- Body of a hand starter for a small engine. It carries a rope pulley on the crank's axis. Depths run outward from the mounting face.
- Engine: three M4 cap screws (7 mm heads) on an 86.6 mm circle.
- Pulley: 66 mm across, at depths 8.3 to 17.9 mm. Its bore runs from depth 5.6 mm (11.2 mm wide) to 22 mm (11.5 mm wide). The rope pulls it sideways with 200 N, at depth 11.6 mm at worst.
- A friction washer with an 8.2 mm bore needs a fixed seat at depth 5.3 mm. An M4 screw clamps a retaining washer 1.8 mm above the mounting face.
- Flat spiral spring: 4 mm strip, coiled 63 mm across. Its outer end is a loop, 3.1 mm inside, centred at radius 33.1 mm.
- The rope leaves at radii of 24 to 29.9 mm, through an eyelet with a 6.85 mm body, a 9.5 × 1.5 mm rim and 8 mm of grip.
- At least 15 cm² open to air; at most 28 mm deep.
- Hot engine, mud; 100,000 a year.

The post has to stay true and hold a thread beside a hot engine, so I die cast the housing in A380 and powder coat it.

A 2 mm floor and a 95 mm flange are joined by 21 ribs. The die halves meet on a cone through the slots between them, which gives about 20 cm² without slides. The ribs are placed so that each screw head has at least 0.5 mm to spare beside it.

The post is milled to 11 mm, with an 11.25 mm land at the wide end of the pulley's bore to stop rocking. Above the shoulder it steps to 8 mm. A 7 mm core from outside avoids a thick, porous root; bending there is 200 × 10.4 / 122 = 17 MPa.

A 4 mm high wall of 32 mm inner radius cases the spring, with a 14° gap and a 2.8 mm pin for its loop.

The rope runs through a channel open to the engine side, so the die forms it directly. Only the outlet boss, 21.6 mm off the axis, needs a slide.

The part in FreeCAD (millimetres):

```python
"""Housing. Z runs from the floor's outer face toward the engine; the mounting face is at Z = DEPTH, so the brief's depths are DEPTH - Z."""

import FreeCAD as App
import Part
from FreeCAD import Vector
from math import cos, radians, sin, sqrt, tan

DEPTH, FLANGE_R, FLANGE_T, BORE_R = 24.5, 47.5, 2.2, 39.5
FLANGE_Z = DEPTH - FLANGE_T
FLOOR, WALL, SILL = 2, 2, 8.5
CORE_DRAFT, DRAFT, ROOT_R = 3, 1.5, 0.5
HOLE_D, HOLE_SPACING, HOLE_ANGLE = 5, 75, 55  # mates with the crankcase of the 47/49 cc engine: three M4 screws
VENT_PITCH, RIBS, FIRST_RIB = 15, 21, 182.5
RIB_TOP_W, RIB_FOOT_W, RIB_FOOT_Z = 3.3, 2, 1.5
VENT_CORNER_R, VENT_CORNER_T = 1, 0.6  # the vents' upper corners are round at the bore
LAST_RIB = FIRST_RIB + (RIBS - 1) * VENT_PITCH - 360
BLIND_ARC, BLIND_Y = 50, 7.9  # the blind wall ends short of a mounting screw's head, where it would be too thin to cast
MARK_D, MARK_DEPTH, MARK_ANGLES = 5, 0.15, (32.5, 212.5, 272.5, 332.5)  # ejector marks
CHANNEL_X, CHANNEL_Y, CHANNEL_W, CHANNEL_L, CHANNEL_WALL = -49.6, 21.6, 21, 32, 2.5
OUTLET_X, OUTLET_Z, BOSS_D = -56.3, 12.5, 17.5
FOOT_D, JOURNAL_D, STEM_D = 13.5, 11, 8  # stepped post
FOOT_Z, SHOULDER_Z, POST_Z = 2.5, 19.2, 26.3
LAND_D, LAND_Z = JOURNAL_D + 0.25, 5.5  # fills the wide end of the pulley's drafted bore, against rocking
POST_CORE_D, POST_CORE_DEPTH = 7, 16.5
SCREW_D = 4
CASE_R, CASE_Z, CASE_GAP = 32, 6, 14  # wall round the rewind spring, with a gap in degrees for its hook
HOOK_R = 1.8
HOOK_PIN_D = 2.8
SPIRAL_OUT = CASE_R - 0.7
EYELET_D = 7
EYELET_RIM_D = 9.5
EYELET_RIM_T = 1.5
EYELET_X = OUTLET_X + 0.3  # sunk, so that the handle seats on the boss
LIP_X = CHANNEL_X + CHANNEL_WALL + (DEPTH - OUTLET_Z) * tan(radians(CORE_DRAFT))
EYELET_L = LIP_X - EYELET_X


def slope(angle):
    return tan(radians(angle))


def polar(r, angle, z):
    return Vector(r * cos(radians(angle)), r * sin(radians(angle)), z)


def bore_at(z):
    """The cone on which the die halves meet: the flange's bore above the sill, the cup's outside below it."""
    return BORE_R - (DEPTH - z) * slope(CORE_DRAFT)


def rounded(before, corner, after, radius):
    """The three points of the arc that rounds a corner, or the corner alone if the radius is 0."""
    if not radius:
        return (corner,)
    back, ahead = (before - corner).normalize(), (after - corner).normalize()
    half = back.getAngle(ahead) / 2
    reach = radius / tan(half)
    middle = corner + (back + ahead).normalize() * (radius / sin(half) - radius)
    return (corner + back * reach, middle, corner + ahead * reach)


def loop(pieces):
    """A closed wire through points and three-point arcs, with straight lines between them."""
    edges = []
    for piece, following in zip(pieces, pieces[1:] + pieces[:1]):
        if len(piece) == 3:
            edges.append(Part.Arc(*piece).toShape())
        if (following[0] - piece[-1]).Length > 1e-6:
            edges.append(Part.LineSegment(piece[-1], following[0]).toShape())
    return Part.Wire(edges)


def outline(corners, radii):
    following = corners[1:] + corners[:1]
    return loop([rounded(corners[i - 1], corners[i], following[i], radii[i]) for i in range(len(corners))])


def turned(points, start=0, arc=360):
    """An (r, z) outline revolved about the axis; a third number rounds that corner."""
    section = outline([Vector(p[0], 0, p[1]) for p in points], [p[2] if len(p) == 3 else 0 for p in points])
    ring = Part.Face(section).revolve(Vector(0, 0, 0), Vector(0, 0, 1), arc)
    return ring.rotated(Vector(0, 0, 0), Vector(0, 0, 1), start)


def prism(points, length):
    """A (y, z) outline extruded along X."""
    section = Part.makePolygon([Vector(0, y, z) for y, z in points + points[:1]])
    return Part.Face(section).extrude(Vector(length, 0, 0))


def edges_at(shape, z):
    return [e for e in shape.Edges if abs(e.CenterOfMass.z - z) < 0.01]


def room_plan(z, radius):
    inset = CHANNEL_WALL + (DEPTH - z) * slope(CORE_DRAFT)
    left = CHANNEL_X + inset
    low, high = CHANNEL_Y - CHANNEL_W / 2 + inset, CHANNEL_Y + CHANNEL_W / 2 - inset
    up = Vector(0, 0, z)

    # the two corners where the channel meets the cup
    root = inset - 0.5
    roots = []
    for y, side in ((low, -1), (high, 1)):
        centre_y = y + side * root
        centre = Vector(-sqrt((radius + root) ** 2 - centre_y ** 2), centre_y, 0)
        on_channel = Vector(centre.x, y, 0)
        on_bore = centre * (radius / (radius + root))
        middle = centre + ((on_channel - centre) + (on_bore - centre)).normalize() * root
        roots.append((on_channel + up, middle + up, on_bore + up))
    lower, upper = roots

    low_corner, high_corner = Vector(left, low, z), Vector(left, high, z)
    return loop([
        lower,
        (lower[2], Vector(radius, 0, z), upper[2]),
        upper[::-1],
        rounded(upper[0], high_corner, low_corner, 4.2 - inset),
        rounded(high_corner, low_corner, lower[0], 4.2 - inset),
    ])


def housing_room():
    """The inside of the cup and of the rope channel."""
    parts = []
    for top, bottom, radius in ((DEPTH, SILL, BORE_R), (SILL, FLOOR, bore_at(SILL) - WALL)):
        end_radius = radius - (top - bottom) * slope(CORE_DRAFT)
        parts.append(Part.makeLoft([room_plan(top, radius), room_plan(bottom, end_radius)], True, True))
    upper, lower = parts
    lower = lower.makeFillet(ROOT_R, edges_at(lower, FLOOR))
    return upper.fuse(lower).removeSplitter()


def vent_rib():
    foot, top = RIB_FOOT_W / 2, RIB_TOP_W / 2
    side = [(CASE_R, RIB_FOOT_Z), (bore_at(RIB_FOOT_Z), RIB_FOOT_Z), (FLANGE_R - 0.2, FLANGE_Z), (CASE_R, FLANGE_Z)]
    rib = prism([(-foot, 0), (foot, 0), (top, FLANGE_Z), (-top, FLANGE_Z)], FLANGE_R)
    head = prism([(-foot, 0), (foot, 0), (top, FLANGE_Z), (RIB_TOP_W, FLANGE_Z),
                  (RIB_TOP_W, DEPTH), (-RIB_TOP_W, DEPTH), (-RIB_TOP_W, FLANGE_Z), (-top, FLANGE_Z)],
                 BORE_R + VENT_CORNER_T)
    corners = [e for e in edges_at(head, FLANGE_Z) if abs(abs(e.CenterOfMass.y) - top) < 0.1]
    head = head.makeFillet(VENT_CORNER_R, corners)
    return rib.fuse(head).removeSplitter().common(turned(side, -VENT_PITCH, 2 * VENT_PITCH))


def blind_wall():
    """The wall on both sides of the rope channel."""
    wall = turned([(CASE_R, RIB_FOOT_Z), (bore_at(RIB_FOOT_Z), RIB_FOOT_Z), (bore_at(SILL) + WALL, SILL),
                   (bore_at(FLANGE_Z) + WALL, FLANGE_Z), (CASE_R, FLANGE_Z)], LAST_RIB, BLIND_ARC)
    kept = prism([(BLIND_Y + FLANGE_Z * slope(DRAFT), 0), (FLANGE_R, 0),
                  (FLANGE_R, DEPTH), (BLIND_Y - FLANGE_T * slope(DRAFT), DEPTH)], -FLANGE_R)
    return wall.common(kept)


def channel_box():
    plans = []
    for z in (DEPTH, 0):
        inset = (DEPTH - z) * slope(1)
        x1, x2 = CHANNEL_X + inset, CHANNEL_X + CHANNEL_L - inset
        y1, y2 = CHANNEL_Y - CHANNEL_W / 2 + inset, CHANNEL_Y + CHANNEL_W / 2 - inset
        corners = [Vector(x1, y1, z), Vector(x2, y1, z), Vector(x2, y2, z), Vector(x1, y2, z)]
        plans.append(outline(corners, [CHANNEL_WALL - inset] * 4))
    box = Part.makeLoft(plans, True, True)
    box = box.makeFillet(2, edges_at(box, 0))
    length = CHANNEL_X + WALL - OUTLET_X
    boss = Part.makeCone(BOSS_D / 2, BOSS_D / 2 - length * slope(DRAFT), length,
                         Vector(CHANNEL_X + WALL, CHANNEL_Y, OUTLET_Z), Vector(-1, 0, 0))
    boss = boss.makeFillet(1, [e for e in boss.Edges if abs(e.CenterOfMass.x - OUTLET_X) < 0.01])
    return box.fuse(boss).removeSplitter()


lean, hole_circle = (CASE_Z - FLOOR) * slope(CORE_DRAFT), HOLE_SPACING / 2 / cos(radians(30))

# cup, flange, the ribs between the vents, and the rope channel with its outlet boss
cup = Part.makeCone(bore_at(0), bore_at(SILL), SILL)
cup = cup.makeFillet(1, edges_at(cup, 0))
flange = Part.makeCylinder(FLANGE_R, FLANGE_T, Vector(0, 0, FLANGE_Z))
rib = vent_rib()
ribs = [rib.rotated(Vector(0, 0, 0), Vector(0, 0, 1), FIRST_RIB + i * VENT_PITCH) for i in range(RIBS)]
housing = cup.multiFuse([flange] + ribs + [blind_wall(), channel_box()]).removeSplitter()
housing = housing.cut(housing_room()).removeSplitter()

# spring case, with the pin for the outer hook
case = turned([(CASE_R - 1, 1), (CASE_R - 1, FLOOR), (CASE_R, FLOOR, ROOT_R), (CASE_R + lean, CASE_Z), (CASE_R + WALL, CASE_Z),
               (CASE_R + WALL + lean, FLOOR, ROOT_R), (CASE_R + WALL + 1, FLOOR), (CASE_R + WALL + 1, 1)], 0, 360 - CASE_GAP)
housing = housing.fuse(case).removeSplitter()
hook_pin = Part.makeCone(HOOK_PIN_D / 2, HOOK_PIN_D / 2 - (CASE_Z - FLOOR) * slope(DRAFT), CASE_Z - FLOOR,
                         Vector(SPIRAL_OUT + HOOK_R, 0, FLOOR))
housing = housing.fuse(hook_pin).removeSplitter()

# post, cored from outside and tapped through
post = turned([(SCREW_D / 2, 1), (FOOT_D, 1), (FOOT_D, FLOOR), (FOOT_D / 2 + 0.2, FLOOR, ROOT_R), (FOOT_D / 2, FOOT_Z),
               (LAND_D / 2, FOOT_Z), (LAND_D / 2, LAND_Z), (JOURNAL_D / 2, LAND_Z), (JOURNAL_D / 2, SHOULDER_Z),
               (STEM_D / 2, SHOULDER_Z), (STEM_D / 2, POST_Z), (SCREW_D / 2, POST_Z)])
housing = housing.fuse(post).removeSplitter()
housing = housing.cut(
    Part.makeCone(POST_CORE_D / 2, POST_CORE_D / 2 - POST_CORE_DEPTH * slope(CORE_DRAFT), POST_CORE_DEPTH)
)

# mounting holes, ejector marks and the eyelet's seat
down, inward = Vector(0, 0, -1), Vector(1, 0, 0)
outlet = Vector(OUTLET_X, CHANNEL_Y, OUTLET_Z)
holes = [Part.makeCylinder(HOLE_D / 2, FLANGE_T, polar(hole_circle, HOLE_ANGLE + a, DEPTH), down) for a in (0, 120, 240)]
marks = [Part.makeCylinder(MARK_D / 2, MARK_DEPTH, polar(hole_circle, a, DEPTH), down) for a in MARK_ANGLES]
seat = Part.makeCylinder(EYELET_D / 2, EYELET_L + 2, outlet, inward).fuse(
    Part.makeCylinder((EYELET_RIM_D + 0.5) / 2, EYELET_X - OUTLET_X + EYELET_RIM_T, outlet, inward)
)
for tool in holes + marks + [seat]:
    housing = housing.cut(tool)

result = housing.removeSplitter()
Part.show(result)
```
